In a small truck's drive wheel, one fixed piece holds the motor and carries the turning wheel. Positions run along the axle from the tyre's middle, positive toward the reducer.

- Stator: 85 mm outside, from −23.5 to −0.5, bonded in. Its winding reaches 5.
- Rotor bearing: 28 mm outside, 9 to 16, with a wave washer 1.4 mm high behind it. The shaft passes through.
- Wheel bearings: 100 mm bore, 13 wide, starting at −22 and 7. Their inner rings stand still.
- Support leg: recess of 114 mm, floor at −36, face at −34, six M6 screws on a 101 mm circle.
- Reducer: face at 20, with a 50 H7 recess 3.5 mm deep and six M5 screws on a 92 mm circle.
- Wheel load 2.1 kN; reducer reaction up to 140 N m.
- The motor may warm it by 50 K.
- 200 a year.

Everything here is concentric, so the piece is turned. The inside and the flange are cut in one set-up, the reducer's spigot and the wheel bearings' seat in a second. Aluminium carries the stator's heat away.

Between stator bore and bearing seat lie 7.5 mm of wall. The wheel load acts 34 mm from the leg, so it makes only 71 N m, about 1.5 MPa in that tube. Space and threads set the sizes, not strength.

The seat is 0.06 mm under the bearings' 100 mm bore. Aluminium grows more than steel by about 11.5 × 10⁻⁶ × 50 × 100 = 0.058 mm, so the play closes when warm without straining the rings. Standing inner rings can accept a sliding fit.

The end wall is 13 mm thick. It holds the rotor bearing and wave washer, and a 3 mm spigot centres the reducer. The M5 threads are 12 mm deep and leave only 1.5 mm under the outer wheel bearing, and 0.5 mm at the end chamfer, which is the tightest place. The flange takes the M6 threads from the leg's side.

The model, in CadQuery:

```python
"""Motor housing."""

import math
import cadquery as cq

SPIGOT_PLAY = 0.15  # in milled seats
SPIGOT = 3
WHEEL_BEARING, WHEEL_BEARING_AT = (100, 125, 13), (-22, 7)  # 61820-2RS C3
LEG_IN = -34
LEG_SEAT = 2
HOUSING_FLANGE, HOUSING_PCD, HOUSING_END, HOUSING_WALL = 114, 101, 20, 13
STATOR_D = 85
STATOR_L = 23
STATOR_AT = -23.5
ROTOR_BEARING, ROTOR_BEARING_AT = (15, 28, 7), (-43, 9)  # 61902-2RS
WAVE_WASHER = (23, 27.6, 0.3, 1.4)  # bore, outside, sheet, fitted height; 3.4 high when free
REDUCER_PCD = 92
REDUCER_PILOT = 50
WHEEL_SEAT_PLAY = 0.06
PITCH = {3: 0.5, 4: 0.7, 5: 0.8, 6: 1, 8: 1.25, 20: 2.5}
CORE = {3: 2.5, 4: 3.3, 5: 4.2, 6: 5, 8: 6.8}


def ring_of(pcd, n, start=0):
    return [(pcd / 2 * math.cos(math.radians(start + 360 * k / n)), pcd / 2 * math.sin(math.radians(start + 360 * k / n))) for k in range(n)]


def turned(*steps):
    """A round piece about Z, from corners (diameter, z)."""
    return cq.Workplane("XZ").polyline([(d / 2, z) for d, z in steps]).close().revolve(360, (0, 0, 0), (0, 1, 0))


def drill_depth(d, depth):
    """A blind thread is drilled two pitches deeper."""
    return depth + 2 * PITCH[d]


def tapped(d, depth):
    """A blind tapped hole, down from z = 0."""
    floor = -drill_depth(d, depth)
    return turned((0, 0), (d, 0), (d, -depth), (CORE[d], -depth), (CORE[d], floor), (0, floor - 0.3 * CORE[d]))


HOUSING_SCREWS = ring_of(HOUSING_PCD, 6)
REDUCER_SCREWS = ring_of(REDUCER_PCD, 6, 30)
HOUSING_START = LEG_IN - LEG_SEAT
_seat, _back, _floor = WHEEL_BEARING[0] - WHEEL_SEAT_PLAY, WHEEL_BEARING_AT[0], HOUSING_END - HOUSING_WALL
_spring, _spigot, HOUSING_TIP = ROTOR_BEARING_AT[1] + ROTOR_BEARING[2] + WAVE_WASHER[3], REDUCER_PILOT - 0.02, HOUSING_END + SPIGOT
HOUSING_OUTSIDE = ((HOUSING_FLANGE - 1 - SPIGOT_PLAY, HOUSING_START), (HOUSING_FLANGE - SPIGOT_PLAY, HOUSING_START + 0.5), (HOUSING_FLANGE - SPIGOT_PLAY, _back - 1), (107, _back - 1), (107, _back), (_seat, _back), (_seat, HOUSING_END - 1), (_seat - 2, HOUSING_END), (_spigot, HOUSING_END), (_spigot, HOUSING_TIP - 0.5), (_spigot - 1, HOUSING_TIP))
HOUSING_INSIDE = ((STATOR_D + 1.04, HOUSING_START), (STATOR_D + 0.04, HOUSING_START + 0.5), (STATOR_D + 0.04, STATOR_AT + STATOR_L), (STATOR_D - 3, STATOR_AT + STATOR_L), (STATOR_D - 3, _floor), (ROTOR_BEARING[1], _floor), (ROTOR_BEARING[1], _spring), (WAVE_WASHER[0], _spring), (WAVE_WASHER[0], HOUSING_TIP))
HOUSING_TAPS = ((HOUSING_SCREWS, 6, 8.5, HOUSING_START, -1), (REDUCER_SCREWS, 5, 12, HOUSING_END, 1))


def make_motor_housing():
    housing = turned(*HOUSING_OUTSIDE, *HOUSING_INSIDE[::-1])
    for points, d, depth, z, way in HOUSING_TAPS:
        hole = tapped(d, depth)
        if way < 0:
            hole = hole.rotate((0, 0, 0), (1, 0, 0), 180)
        for x, y in points:
            housing = housing.cut(hole.translate((x, y, z)))
    return housing


result = make_motor_housing()
```
